This wall closes one side of a parcel locker in a driverless vehicle and carries an edge of its floor and ceiling.

Datum: the locker's centre height and the vehicle's middle, on the face of the two posts behind the wall; x to the left.

- Posts: 30 mm wide, at x ±480. 4.8 mm screws at heights ±200; at x 480, two more at ±150 also hold panel clips.
- Outer skins: inner faces at x ±517. A sponge collar up to 25 mm wide closes the gap at the door, on the right.
- Floor underside at −228, from x −515 to 425; ceiling top at +228. Both are screwed down with M5 at x ±130 and ±390, 17 mm from the posts' face.
- Door hinge blocks, 44 mm high, centred at ±150, reach from the right-hand skin to x −477 and stand into the locker.
- Load: 100 kg of parcels along this wall, threefold on a hump.
- The sheets go in from the left. 200 a year.

One folded sheet can be wall, floor ledge and ceiling ledge at once. I laser cut it from 2 mm aluminium 5052-H32 and bend it to a channel, 460 mm high and 984 mm wide, with 28 mm flanges.

The lower flange's upper face lies at −228, where the floor rests. The worst load, 3 kN over the 917 mm where the floor lies on the flange, acts at most 26 mm from the wall: 85 N mm per mm of width, or 128 MPa in 2 mm sheet. That stays under a yield of about 160 MPa.

The ends stop 25 mm short of the skins, a gap that the collar bridges at the door. Two notches, 56 mm high and 21 mm deep, clear the hinge blocks by 6 mm.

Each flange has four 6.4 mm holes for clinch nuts, so floor and ceiling screw down from inside. The four post holes are 7 mm for 4.8 mm screws, which takes up errors of the welded frame. Two 5.5 mm holes serve the panel clips.

Without these 14 holes the sheet could not be fastened, so the laser cuts them with the blank: 6.4 mm in both flanges at x ±130 and ±390, 17 mm from the posts' face; 7 mm at x ±480, heights ±200; 5.5 mm at x 480, heights ±150.

CAD program (FreeCAD, mm):

```python
"""Bulkhead, drawn about the brief's datum but with other axes: x up, y to the vehicle's left, z from the posts' face into the locker."""

import FreeCAD as App
import Part
from FreeCAD import Vector

WALL = 3
BOX_X = 520
HINGE_Z = (860, 1160)
HINGE_BLOCK = (40, 30, 44)
LOCK_Z = 1010
LOCKER_H, LOCKER_WALL, LOCKER_LEDGE = 460, 2, 28
WALL_X = 492
POST_X = 480
WALL_SCREWS = (-200, 200)
LEDGE_SCREWS = (-390, -130, 130, 390)
CLINCH_HOLE = 6.4
BEND, CORNER = 2, 3


def trough(half, z, radius):
    """A block from z up to the ledges' tips, rounded along its two lower long edges."""
    block = Part.makeBox(2 * half, 2 * WALL_X, LOCKER_LEDGE - z, Vector(-half, -WALL_X, z))
    edges = [e for e in block.Edges if abs(e.CenterOfMass.z - z) < 0.01 and abs(e.CenterOfMass.y) < 0.01]
    return block.makeFillet(radius, edges)


# Folded sheet, with the free corners of its ledges rounded
sheet = trough(LOCKER_H / 2, 0, BEND + LOCKER_WALL).cut(trough(LOCKER_H / 2 - LOCKER_WALL, LOCKER_WALL, BEND))
tips = [e for e in sheet.Edges if abs(e.CenterOfMass.z - LOCKER_LEDGE) < 0.01 and abs(e.Length - LOCKER_WALL) < 0.01]
sheet = sheet.makeFillet(CORNER, tips)

# Each bore starts 0.5 mm outside the sheet and ends 0.5 mm behind it.
depth = LOCKER_WALL + 1
tools = []
for side in (1, -1):
    for y in LEDGE_SCREWS:  # clinch nuts for ceiling and floor
        tools.append(Part.makeCylinder(CLINCH_HOLE / 2, depth, Vector(side * (LOCKER_H / 2 + 0.5), y, LOCKER_LEDGE - 11), Vector(-side, 0, 0)))
    for x in WALL_SCREWS:  # post screws, with play for the welded frame
        tools.append(Part.makeCylinder(7 / 2, depth, Vector(x, side * POST_X, LOCKER_WALL + 0.5), Vector(0, 0, -1)))
for z in HINGE_Z:  # panel clips, on the left only
    tools.append(Part.makeCylinder(5.5 / 2, depth, Vector(z - LOCK_Z, POST_X, LOCKER_WALL + 0.5), Vector(0, 0, -1)))

# Notches round the hinge blocks
notch_w = HINGE_BLOCK[2] + 12
notch_l = WALL + HINGE_BLOCK[0] + 6
for z in HINGE_Z:
    notch = Part.makeBox(notch_w, notch_l, 12, Vector(z - LOCK_Z - notch_w / 2, -BOX_X, -6))
    tools.append(notch.makeFillet(3, [e for e in notch.Edges if abs(e.CenterOfMass.z) < 0.01]))

result = sheet.cut(tools)
Part.show(result)
```
